Two infrared receivers inside a robot vacuum, 4.5 mm to each side of its middle, must see the charging dock's beams through the front bumper without being seen themselves. The pane fills an opening 60 mm wide and 12 mm high with 4 mm corners, centred 66 mm above the floor, in a skin whose outer face has a radius of 175.1 mm there about the robot's vertical axis and leans out by 0.5 degrees toward the foot; it rests on a ledge 1.2 mm wide and 1.2 mm below that face. The bumper knocks into furniture at up to 0.4 m/s and moves back 4 mm toward the robot's body, which reaches 164 mm ahead of its centre, and 100,000 panes are needed a year.

Polycarbonate takes the knocks, and a smoked grade can pass infrared while it looks black. The pane is 1.2 mm thick, so it fills the ledge and lies flush with the bumper. Both faces follow the skin's curve, which keeps the thickness even across the receivers' view. It is 0.05 mm smaller than the opening on every side.

It is injection moulded and drawn along the beams, so both optical faces come from polished steel and no parting line crosses them. The gate needs a place of its own: a 3 mm pad on the back, 26 mm to one side of the middle, well away from the receivers. The pad ends 170.8 mm ahead of the robot's centre, or 166.8 mm with the bumper pushed in, and so clears the body by at least 2.8 mm.

The part in CadQuery (millimetres):

```python
"""Bumper window. It lies on a ledge, half as deep as the skin."""

import math
import cadquery as cq

DRAFT = 0.5
WALL = 2
FAR = 200  # beyond the body
BODY_R = 175
SKIN = 2.4
SKIN_TOP = 78
FLANGE_R = 164.4
STRIP_TOP = 13.8
EYE_W = 60
EYE_Z0 = 60
EYE_Z1 = 72
EYE_GATE = (26, 170.8, (EYE_Z0 + EYE_Z1) / 2)  # pad for the gate on the window's back


def bumper_face(inset=0):
    """The foot radius of the bumper's outer cone, or of one inside it; it leans out toward the foot."""
    return BODY_R - inset + (SKIN_TOP - STRIP_TOP) * math.tan(math.radians(DRAFT))


def eye(inset=0):
    return (
        cq.Workplane("XZ", origin=(0, FAR, (EYE_Z0 + EYE_Z1) / 2))
        .rect(EYE_W - 2 * inset, EYE_Z1 - EYE_Z0 - 2 * inset)
        .extrude(FAR - FLANGE_R)
        .edges("|Y")
        .fillet(4 - inset)
    )


play = 0.05

skin = (
    cq.Workplane("XZ")
    .polyline([
        (bumper_face(SKIN / 2), STRIP_TOP),
        (bumper_face(), STRIP_TOP),
        (BODY_R, SKIN_TOP),
        (BODY_R - SKIN / 2, SKIN_TOP),
    ])
    .close()
    .revolve(360, (0, 0), (0, 1))
)

gate_pad = cq.Solid.makeCone(
    3 / 2,
    3 / 2 - WALL * math.tan(math.radians(DRAFT)),
    WALL,
    pnt=cq.Vector(EYE_GATE[0], EYE_GATE[1] + WALL, EYE_GATE[2]),
    dir=cq.Vector(0, -1, 0),
)

window = skin.intersect(eye(play)).union(cq.Workplane(obj=gate_pad))

result = window
```
